The ball column of a table tennis robot is a box open at the rear. Its lowest section holds a leaf spring and motor leads, and needs a lid of its own, so that the spring can be reached without baring the electronics above.

Heights are from the column's lower end.
- The column is 80 mm wide outside, with side walls 2.5 mm thick.
- The lid of the electronics begins at 64 mm.
- Two bosses with pilot holes for 2.9 mm thread-forming screws end flush with the rear edge, 34.5 mm either side of the centre, at 11 mm. There are no more below the next lid.
- The upper rim of a bracket behind crosses the column's whole width at about 60 mm, and comes within 8 mm of the rear edge. The bracket's bolt ends come within 14 mm.
- It carries no load but must keep out dust and fingers. 10,000 a year.

With no load to carry, this is a flat ABS plate, 80 x 63.6 mm and 2 mm thick, moulded in an open and shut tool. It ends 0.4 mm short of the next lid, so that either comes off alone.

Both screws sit near the lower end, and the plate has to stay in line above them by itself. Two lips, 2 mm high and 1.4 mm thick, therefore run up inside the column's walls with 0.2 mm of play. They start 6 mm above the screws to clear the bosses. They also stiffen the free part of the plate.

The holes are 3.2 mm for the 2.9 mm screws. With its screw heads the lid stands less than 5 mm behind the column, at least 3 mm clear of the bracket's rim and well clear of the bolt ends.

The model, in CadQuery:

```python
"""Spring cover: x across, y up, with the brief's zero height at y = 126; the column's rear edge lies at z = 0, and the outside is toward -z."""

import cadquery as cq

WALL = 2.5
THIN = 2
DRAFT = 0.6
CLEAR = {2.2: 2.5, 2.5: 2.8, 2.9: 3.2, 3: 3.4, 3.5: 3.9, 4: 4.2, 5: 5.4, 6: 6.3}
SPINE_HALF = 40
SPINE_LOW = 126
SCREW_X, FEEDER_SCREW_Z = 34.5, 137
REAR_SEAM_Z = 190  # the lid of the electronics begins here, above the bracket behind

SIDES = (-1, 1)


def spine_cover(low, high):
    """A plate on the column's rear, with lips that locate it between the walls."""
    outline = cq.Sketch().rect(2 * SPINE_HALF, high - low).vertices().fillet(1)
    plate = (
        cq.Workplane("XY")
        .placeSketch(outline)
        .extrude(THIN, taper=DRAFT)
        .mirror("XY")
        .translate((0, (low + high) / 2, 0))
    )

    inner, outer = SPINE_HALF - WALL - 1.6, SPINE_HALF - WALL - 0.2
    start, end = FEEDER_SCREW_Z + 6, high - 6
    lips = (
        cq.Workplane("XY")
        .pushPoints([(side * (inner + outer) / 2, (start + end) / 2) for side in SIDES])
        .rect(outer - inner, end - start)
        .extrude(2, taper=DRAFT)
    )

    screws = (
        cq.Workplane("XY")
        .pushPoints([(side * SCREW_X, FEEDER_SCREW_Z) for side in SIDES])
        .circle(CLEAR[2.9] / 2)
        .extrude(-THIN)
    )
    return plate.union(lips).cut(screws)


result = spine_cover(SPINE_LOW, REAR_SEAM_Z - 0.4)
```
